Forty small gears a year, for the first stage of a prosthetic wrist drive. The gear carries motion from the motor's pinion (18 teeth) to a wheel (38 teeth), both steel, module 0.3, without profile shift and 2 mm wide. It turns on a fixed steel pin of 2.5 mm. From the pin's centre the pinion's axis is 6.45 mm away and the wheel's 9.45 mm, on opposite sides.

Taking the mounting plate's face as zero, both neighbours run from 0.2 to 2.2 mm, the pin ends at 2.1 mm, its last 0.25 mm chamfered, and a cover lies at 2.5 mm. The motor reaches 9,800 rpm and gives 6 mN m continuously, 10 mN m for a second. The space is greased.

The centre distances settle the teeth: 2 × 6.45 / 0.3 − 18 = 25, and the wheel's side gives the same. Twenty-five teeth need no profile shift.

The gear turns at 9,800 × 18 / 25 = 7,060 rpm on a plain pin. I make it of phosphor bronze, which runs on steel without a separate bush; there is 2.1 mm between bore and tooth root. Continuous tooth force is 6 / 2.7 = 2.2 N from each neighbour, so the pin carries about 4.4 N at 0.9 m/s. With the gear up against the cover, 1.35 mm of its bore still bears on the pin's full diameter, which makes 4.4 / (2.5 × 1.35) = 1.3 MPa. Greased bronze bears that.

The bore is reamed to 2.55 mm, which leaves 0.05 mm for grease. At 2 mm wide the gear matches its neighbours and has 0.5 mm of play between plate and cover; against the cover it still meshes over 1.7 mm. It is turned from bar and hobbed, with no hub, since plate and cover keep it in place.

CAD program (build123d, mm):

```python
"""Idler. z = 0 is its underside, 0.2 mm above the mounting plate's face when the gear is level with its neighbours."""

import math
from build123d import *

JOURNAL = 2
RUNNING = 0.04
MOTOR_SHAFT = 3
MOTOR_FLAT = 1.1
LAY_FLAT = 0.75
BOND_LINE = 0.02
REAR_FACE = 2
PINION_TEETH, SHIFT, BACKLASH = 12, 0.3, 0.03
STAGES = [(0.5, 41, 20.5, 4.5), (0.4, 36, 25.5, 3), (0.3, 48, 28.9, 2), (0.3, 48, 31.3, 2)]  # from the output back: module, wheel's teeth, z, face
SHAFT_SEATS = [(4, 3.5), (3, 2.7), (3, 2.7)]  # wheel's bore and neck of each pinion shaft
REAR_MODULE, MOTOR_TEETH, IDLER_TEETH, LAY_TEETH = 0.3, 18, 25, 38


def gear_outline(module, teeth, shift=0.0, z=0.0):
    """Involute teeth of 20 degrees, the first on +x."""
    pitch, alpha = module * teeth / 2, math.radians(20)
    base, tip, root = pitch * math.cos(alpha), pitch + module * (1 + shift), pitch - module * (1.25 - shift)
    involute = lambda r: math.tan(a := math.acos(min(base / r, 1))) - a
    half = lambda r: (module * (math.pi / 2 + 2 * shift * math.tan(alpha)) - BACKLASH) / 2 / pitch + involute(pitch) - involute(r)
    low = max(base, root)
    radii, edges = [low + (tip - low) * f for f in (0, 0.15, 0.4, 0.7, 1)], []
    point = lambda r, k, side: (r * math.cos(a := 2 * math.pi * k / teeth + side * half(r)), r * math.sin(a), z)
    for k in range(teeth):
        for side in (-1, 1):
            edges.append(Edge.make_spline([point(r, k, side) for r in radii]))
            if low > root:
                edges.append(Edge.make_line(point(root, k, side), point(low, k, side)))
        edges += [Edge.make_line(point(tip, k, -1), point(tip, k, 1)), Edge.make_line(point(root, k, 1), point(root, k + 1, -1))]
    face = Face(Wire(edges))
    return face if face.normal_at().Z > 0 else -face


def flatted(d, flat, z=0.0):
    """A round with one flat on +x, this far from its centre."""
    y = math.sqrt(d * d / 4 - flat * flat)
    return Face(Wire([Edge.make_three_point_arc((flat, y, z), (-d / 2, 0, z), (flat, -y, z)), Edge.make_line((flat, -y, z), (flat, y, z))]))


DOWEL_D = 2.5
WHEELS = {"slow_wheel": (*STAGES[1][:2], -SHIFT, STAGES[1][3], SHAFT_SEATS[0][0]),
          "fast_wheel": (*STAGES[2][:2], -SHIFT, STAGES[2][3], SHAFT_SEATS[1][0]),
          "clutch_pinion": (STAGES[3][0], PINION_TEETH, SHIFT, STAGES[3][3], JOURNAL + 2 * BOND_LINE, LAY_FLAT + BOND_LINE),
          "lay_wheel": (REAR_MODULE, LAY_TEETH, 0, REAR_FACE, JOURNAL - RUNNING + 2 * BOND_LINE, LAY_FLAT + BOND_LINE),
          "idler": (REAR_MODULE, IDLER_TEETH, 0, REAR_FACE, DOWEL_D + 0.05),
          "motor_pinion": (REAR_MODULE, MOTOR_TEETH, 0, REAR_FACE, MOTOR_SHAFT + 2 * BOND_LINE, MOTOR_FLAT + BOND_LINE)}  # module, teeth, shift, face, bore, its flat


def wheel(module, teeth, shift, face, bore, flat=None):
    with BuildPart() as part:
        extrude(gear_outline(module, teeth, shift), face)
        if flat:
            extrude(flatted(bore, flat), face, mode=Mode.SUBTRACT)
        else:
            Hole(bore / 2)
    return part.part


result = wheel(*WHEELS['idler'])
```
